Inside a hollow ABS arm, three of these in a row join its outer wall to the side panel of a cabinet. The arm's wall has flat round seats, 18.2 mm across and 0.6 mm deep, whose floors lie 38.5 mm from the panel's face. M4 screws come from inside the cabinet through 4.5 mm holes in the panel, on the same axes, and must not show outside. A 200 N lean on the arm puts 67 N across each, and the arm may be taken off for repair. With two arms to a cabinet, 1,800 are needed a year.

Nothing may show outside, so the outer end is glued and the inner end takes the screw. ABS rod bonds to the ABS arm with the same cement as the other shells. At 18 mm across it drops into its seat with 0.1 mm a side, which places it without a jig. Extruded rod is commonly sold some tenths over its nominal size, too thick for the seat, so the last 2 mm of the glued end are turned to 18 mm. The length of 38.4 mm leaves 0.1 mm for the glue.

The screw's end has a 5.6 mm blind hole, 10.5 mm deep with a small lead-in, for a heat-set M4 brass insert, because threads cut in ABS would wear when the arm is taken off. If the glued end gave no support against turning, 67 × 38.4 = 2,570 N mm would bend the post at the panel, or 4.5 MPa round the hole. Sawing, one drilled hole and that short turned end make the part.

CAD program (CadQuery, mm):

```python
"""Post."""

import math
import cadquery as cq

OVER_ARMS = 400
BOND = 0.1  # bond line of parts that bed on each other
SIDE_Y = 157.5
FIELD_Y = SIDE_Y
ARM_T = 2.5
COVER_T = 2
ARM_IN = COVER_T + BOND  # the arm's wall lies this far inside the skin of a cover that is glued over it
ROD_D = 18
SEAT_DEEP = 0.6
LEAD_IN = 0.4
INSERT_D = 5.6
INSERT_HOLE = 10.5
ARM_SEAT_Y = OVER_ARMS / 2 - ARM_IN - ARM_T + SEAT_DEEP
POST_L = ARM_SEAT_Y - BOND - FIELD_Y


def tan(degrees):
    return math.tan(math.radians(degrees))


length = POST_L

insert_hole = (
    cq.Workplane("XZ")
    .polyline(
        [
            (0, 0),
            (INSERT_D / 2 + LEAD_IN, 0),
            (INSERT_D / 2, LEAD_IN),
            (INSERT_D / 2, INSERT_HOLE),
            (0, INSERT_HOLE + INSERT_D / 2 / tan(59)),
        ]
    )
    .close()
    .revolve(360, (0, 0, 0), (0, 1, 0))
)

rod = cq.Workplane("XY").circle(ROD_D / 2).extrude(length).cut(insert_hole)

result = rod
```
